- One rail on each side of a drone's battery bay. It guides the pack as it slides in by hand, and stops it from lifting out if the drone tips over.
- Datum: the inner face of the bay's side frame, level with the pack's top, at mid-length.
- Side frame: 8 mm aluminium, 240 mm long, with three 4 mm holes 6 mm above the datum, at the middle and 65 mm to each side, for 3.5 × 16 mm tapping screws.
- Pack: 190 × 240 × 104 mm, 8.4 kg, painted, edges rounded 6 mm. Its side runs 3 mm from the frame.
- The plate above is 14 mm over the pack's top. At mid-length an M3 button head, 5.7 mm across, hangs 1.65 mm below it, centred 14.6 mm in from the frame.
- Load: half the pack's weight, 41 N, upward.
- Wet, -10 to 40 °C, several battery changes a day.
- 300 a year.

Three hundred a year don't pay for a mould, and the rail has tapers in two directions. Nylon powder printing makes it in one piece, and PA12 is kinder to the pack's paint than bare metal.

A lip reaches 14 mm in from the frame. That puts 11 mm over the pack, so it passes the 6 mm rounding and covers 5 mm of the flat top. A cheek 2.5 mm thick hangs 12 mm down beside the pack. Both leave 0.5 mm of play.

The rail is 230 mm long. Over the last 15 mm at each end the lip's underside rises to 5 mm and the cheek thins to 1 mm, so the pack finds its way in. As both ends are alike, one shape serves both sides.

Tapping screws through the frame bite into three 2.8 mm holes. The rail rises 11.5 mm above the pack's top and stays 2.5 mm under the plate above, and 0.85 mm under the screw head at mid-length.

CAD program (FreeCAD, mm):

```python
"""Battery guide. A lip over the pack and a cheek beside it, with a ramp at each end. The origin is on the bay frame, level with the pack's top."""

import FreeCAD as App
import Part
from FreeCAD import Vector

BATTERY = (190, 240, 104)
BAY_X = 102
BAY_T = 8
GUIDE, GUIDE_CHEEK, GUIDE_PLAY, GUIDE_RAMP = (14, 230, 11.5), 12, 0.5, 15  # rails over the pack's upper edges
GUIDE_SCREWS, GUIDE_SCREW_Z, GUIDE_HOLES = (-65, 0, 65), 6, (4, 2.8)  # clearance and pilot of their tapping screws


def outline(*corners):
    """A face from corners (x, y, z)."""
    points = [Vector(*c) for c in corners]
    return Part.Face(Part.makePolygon(points + points[:1]))


def both_sides(*corners):
    """Corners of one half, and their mirror images about the y axis."""
    return [*corners, *[(-c[0], *c[1:]) for c in reversed(corners)]]


(wide, long, high), cheek = GUIDE, BAY_X - (BAY_T + BATTERY[0]) / 2 - GUIDE_PLAY
end, ramp = long / 2, long / 2 - GUIDE_RAMP

profile = both_sides((ramp, GUIDE_PLAY), (end, 5), (end, high))
guide = outline(*[(0, y, z) for y, z in profile]).extrude(Vector(-wide, 0, 0))

profile = [(0, -end), (0, end), (-1, end), (-cheek, ramp), (-cheek, -ramp), (-1, -end)]
side = outline(*[(x, y, -GUIDE_CHEEK) for x, y in profile]).extrude(Vector(0, 0, high + GUIDE_CHEEK))
guide = guide.fuse(side).removeSplitter()

holes = [Part.makeCylinder(GUIDE_HOLES[1] / 2, wide, Vector(-wide, y, GUIDE_SCREW_Z), Vector(1, 0, 0)) for y in GUIDE_SCREWS]
guide = guide.cut(holes)

result = guide
Part.show(result)
```
